We need the foot of a robot pedestal, 10 a year. It joins the pedestal's walls to a flat steel floor plate and passes the anchors.

All positions are from the foot's centre, x toward the open back. Four M16 anchors stand at (±175, ±175). Two Ø12 dowels stand 9 mm out of the floor plate at (−156, −156) and (156, 156); their pitch may be 1 mm off. Three 20 mm steel walls will be welded on top: the front one at x −200 to −180, y ±135; the side ones at y ±115 to ±135, x −180 to 60. A cable clamp needs an M6 thread at (105, −10).

When the arm hits a stop, 5.4 kN m tips the pedestal and each pulled anchor takes 7.7 kN. The foot must not rock. It works indoors.

The rear anchors decide the thickness, because they stand 115 mm behind the ends of the side walls. Two of them bend the plate with 2 × 7.7 kN × 115 mm. Over 410 mm of width and 16 mm of thickness that is about 100 MPa, which S235 bears.

The foot measures 400 × 410 × 19 mm and is laser-cut with stock to spare. Welding will warp it, so it is machined afterwards. A 3 mm relief leaves four 60 mm corner pads, one round each anchor. Only these are faced to bear, and the foot cannot rock on a high middle.

One dowel gets a round hole. The other gets a slot 12.06 mm wide with 2 mm of travel, pointing along the diagonal at the first. It takes up the 1 mm pitch error and still fixes the angle. Both are 10.5 mm deep, so the 9 mm dowels do not touch bottom. The clamp's thread goes right through.

The model, in CadQuery:

```python
"""Pedestal foot."""

import cadquery as cq

CLEAR = {3: 3.4, 4: 4.5, 5: 5.5, 6: 6.6, 8: 9, 10: 11, 12: 13.5, 16: 17.5}
PLAY, WIDE_PLAY = 0.04, 0.1  # taken off a spigot; the wide ones sit in milled bores
MILLED = WIDE_PLAY - PLAY  # added to a milled bore whose spigot is a bought part's
FOOT_L, FOOT_W, FOOT_T, FOOT_X, FOOT_BOLTS = 400, 410, 19, 65, 350
FOOT_PAD, FOOT_RELIEF = 60, 3  # it stands on its four corners
FOOT_DOWELS = [(-156, -156), (156, 156)]
FOOT_DOWEL_OUT = 9
BIG_DOWEL_D = 12
FOOT_DOWEL_DEPTH, FOOT_SLOT_W, FOOT_SLOT_TRAVEL = FOOT_DOWEL_OUT + 1.5, BIG_DOWEL_D + MILLED, 2
CLAMP_X = 170
CLAMP_Y = 15
CLIP_SCREW = 25
UP = (True, True, False)


def turned(*points):
    """The solid that an outline of (radius, z) points sweeps about z."""
    return cq.Workplane("XZ").polyline(points).close().revolve(360, (0, 0, 0), (0, 1, 0))


def drilled(d, depth, tip=0.18):
    """A blind hole, ending in the drill's point, which is tip diameters long."""
    return turned((0, 0), (d / 2, 0), (d / 2, -depth), (0, -depth - tip * d))


foot = (
    cq.Workplane("XY")
    .box(FOOT_L, FOOT_W, FOOT_T, centered=UP)
    .edges("|Z")
    .fillet(15)
    .faces(">Z")
    .workplane()
    .rarray(FOOT_BOLTS, FOOT_BOLTS, 2, 2)
    .hole(CLEAR[16])
    .faces(">Z")
    .workplane()
    .pushPoints([(CLAMP_X - FOOT_X, CLAMP_Y - CLIP_SCREW)])
    .hole(6)
)
foot = foot.cut(cq.Workplane("XY").box(FOOT_L - 2 * FOOT_PAD, FOOT_W, FOOT_RELIEF, centered=UP))
foot = foot.cut(cq.Workplane("XY").box(FOOT_L, FOOT_W - 2 * FOOT_PAD, FOOT_RELIEF, centered=UP))
foot = foot.cut(
    drilled(BIG_DOWEL_D, FOOT_DOWEL_DEPTH)
    .rotate((0, 0, 0), (1, 0, 0), 180)
    .translate((*FOOT_DOWELS[0], 0))
)
foot = foot.cut(
    cq.Workplane("XY")
    .center(*FOOT_DOWELS[1])
    .slot2D(FOOT_SLOT_TRAVEL + FOOT_SLOT_W, FOOT_SLOT_W, 45)
    .extrude(FOOT_DOWEL_DEPTH)
)

result = foot
```
